The rear half of the robot's base needs a top that carries a 4.5 kg laser scanner and a 0.5 kg converter, with a sonar array hung beneath. Datum: floor under the axle's middle, y rearward; the underside lies at z 237.

- Chassis below: M4 at x ±110, y 64 and 110.
- Scanner brackets above: M5 at x ±55.5, y 43 and 71, threads in your part. Their feet start at y 32; the scanner's centre of mass lies ahead of them, at about y 10.
- Converter above: M4 from below at x -80 and -48, y 155.
- Sonar array below: M3 at x ±116.3, y 157 and x ±67.5, y 218.9, heads flush. Its outline is 155 in radius round y 102.
- Front deck: ends at y 26.
- Columns: inner faces at x ±133, back to y 106.4.
- One 20 mm cable grommet at x 0, y 105.

Stay inside the rear bumper, y 320. 40 a year.

All the interfaces lie in one plane, so a flat plate does it: 3 mm 5052, laser-cut, countersunk and powder-coated.

The scanner's weight comes in at x ±55.5 and leaves at ±110. Half of it, 22 N, hangs 22 mm ahead of each bracket's foot, so the foot pulls up at its rear screw, 39 mm behind its front edge, with 12 N, and presses down at that edge with 34 N. Over 54.5 mm that is 1.9 N m; if only the front 40 mm of width works, that is about 31 MPa, where 5052-H32 yields at about 160. The 3 mm also sinks the M3 heads flush.

Between the columns the plate is 265.2 mm wide, 0.4 mm clear on each side. Behind them, from y 108, it widens and closes in an arc of 157 mm radius with its tip at y 288. That covers the sonar array and stays 32 mm inside the bumper. The front edge at y 28 leaves 2 mm to the other deck.

Clinch nuts hold the scanner brackets, so with the scanner off these can be unscrewed from above while the deck stays on.

The part in FreeCAD (millimetres):

```python
"""Rear deck. x and y are counted from the axle's middle; z = 0 is the deck's underside, 237 above the floor."""

import math
import FreeCAD as App
import Part
from FreeCAD import Vector

SIDES = (1, -1)
Z = Vector(0, 0, 1)


def sin(degrees):
    return math.sin(math.radians(degrees))


def cos(degrees):
    return math.cos(math.radians(degrees))


PLATE = 3  # decks, trays and bumper carriers
EDGE_R = 2  # free corners of blanks
CLEAR = {2: 2.4, 3: 3.4, 4: 4.5, 5: 5.5, 6: 6.6}
CLINCH = {3: 4.2, 4: 5.4, 5: 6.4}  # holes of self-clinching nuts and standoffs
SINK_D = {2: 4.6, 3: 6.8, 5: 11.3}  # countersinks for ISO 10642
BODY_HALF = 133
DECK_R, DECK_LOBE = 157, 97  # radius and depth of the decks' round ends
DECK_SEAM = 27
DECK_REAR = 288
DECK_NOTCH = (-17, 108)  # where the columns pass
REAR_DECK_SCREWS = [(s * 110, y) for s in SIDES for y in (64, 110)]
DECK_GROMMET = (0, 105)
GROMMET_HOLE = 20
CONVERTER_SCREWS = [(-64 + s * 16, 155) for s in SIDES]
RING_R = 155
RING_FACET = 20
RING_CORNER = RING_R / cos(RING_FACET / 2)
RING_HALF = RING_CORNER * sin(3 * RING_FACET)
SIDE_SONAR_Y = -55
REAR_RING_Y = 102  # the rear ring is turned by 180 degrees
RING_SCREWS = [(-(RING_HALF - 20), SIDE_SONAR_Y),
               *[((RING_R - 20) * sin(a), -(RING_R - 20) * cos(a)) for a in (-30, 30)],
               (RING_HALF - 20, SIDE_SONAR_Y)]
LASER_W = 155
LASER_FOOT_SCREWS = [(side * (LASER_W / 2 - 22), 57 + s * 14) for side in SIDES for s in SIDES]


def mirrored(points):
    """A whole outline from its right half."""
    return [*points, *[(-x, y) for x, y in reversed(points) if abs(x) > 1e-6]]


def bore(shape, places, diameter):
    holes = [Part.makeCylinder(diameter / 2, PLATE + 2, Vector(x, y, -1)) for x, y in places]
    return shape.cut(holes)


def sunk(shape, places, size=3):
    shape = bore(shape, places, CLEAR[size])
    r, sink_r = CLEAR[size] / 2, SINK_D[size] / 2
    depth = sink_r - r  # 90 degree countersink
    cones = [Part.makeCone(r, sink_r, depth, Vector(x, y, PLATE - depth)) for x, y in places]
    return shape.cut(cones)


def deck_end(tip, depth):
    """The round end of a deck, from its right corner to its left; the corners lie depth further along y than the tip."""
    half = math.sqrt(DECK_R ** 2 - (DECK_R - abs(depth)) ** 2)
    return (half, tip + depth), (0, tip), (-half, tip + depth)


def deck_blank(end, waist):
    """A plate with one round end, joined by the right half's corners."""
    right, tip, left = [Vector(x, y, 0) for x, y in end]
    sides = Part.makePolygon([Vector(x, y, 0) for x, y in mirrored([end[0], *waist])])
    arc = Part.Arc(left, tip, right).toShape()
    blank = Part.Face(Part.Wire([*sides.Edges, arc])).extrude(Z * PLATE)
    corners = [e for e in blank.Edges if e.BoundBox.ZLength > PLATE / 2]
    return blank.makeFillet(EDGE_R, corners)


x, notch = BODY_HALF - 0.4, DECK_NOTCH[1]
deck = deck_blank(deck_end(DECK_REAR, -DECK_LOBE), waist=[(140, notch), (x, notch), (x, DECK_SEAM + 1)])
deck = bore(deck, REAR_DECK_SCREWS + CONVERTER_SCREWS, CLEAR[4])
deck = bore(deck, LASER_FOOT_SCREWS, CLINCH[5])
deck = bore(deck, [DECK_GROMMET], GROMMET_HOLE)
deck = sunk(deck, [(-sx, REAR_RING_Y - sy) for sx, sy in RING_SCREWS])

result = deck
Part.show(result)
```
